We need the beam that carries the floor of a welded water tank across its width and passes the load to two levelling feet.

Datum: the middle of the floor's underside, x across the tank, z up. The floor is 6 mm steel, welded on top. The side walls' inner faces are at x = ±994. The feet stand at x = ±945. Each has an M20 stud in a plate welded under your beam, and the stud can rise 45 mm above that plate. Plate and foot need 60 mm of the 124 mm between floor and ground.

Worst load: 7.2 kN at x = 0, 6.2 kN of water spread over the length, and 4.3 kN at each of x = ±840. The underside gets wet. We build 900 a year.

The load bends the beam between feet 1,890 mm apart. The centre load gives 3.4 kN m, the water 1.4 and the two outer loads 0.45, so 5.25 kN m in all. Only 64 mm of height is free, which calls for a wide, low section.

I take S235 hollow section, 120 x 60 x 8, laid flat. Its section modulus is 43 cm³, so the stress is 122 MPa against a yield of 235. The closed section also resists twisting, and its flat top welds easily to the floor.

It is sawn to 1,988 mm to fit between the walls. The only other work is a 24 mm hole through the lower wall at each foot, which clears the M20 stud. These holes lie over the supports, where bending is small. The stud has 52 mm to rise before it meets the upper wall, more than the 45 it needs.

CAD program (CadQuery, mm):

```python
"""Cross member. The origin is the middle of the tube, 30 mm below the middle of the floor's underside; x runs across the tank and z up."""

import cadquery as cq

TANK_W = 2000
WALL = 6
CROSS_W = 120
CROSS_H = 60
CROSS_WALL = 8
FOOT_X = 945


def box_tube(w, h, wall, length, r=None):
    """Rectangular hollow section along x, centred."""
    r = r or 2 * wall
    outer = cq.Workplane("XY").box(length, w, h).edges("|X").fillet(r)
    bore = cq.Workplane("XY").box(length, w - 2 * wall, h - 2 * wall).edges("|X").fillet(r - wall)
    return outer.cut(bore)


member = box_tube(CROSS_W, CROSS_H, CROSS_WALL, TANK_W - 2 * WALL)
stud_holes = (
    cq.Workplane("XY", origin=(0, 0, -CROSS_H / 2))
    .pushPoints([(x, 0) for x in (-FOOT_X, FOOT_X)])
    .circle(24 / 2)
    .extrude(CROSS_WALL)
)
member = member.cut(stud_holes)  # the feet's studs rise into it

result = member
```
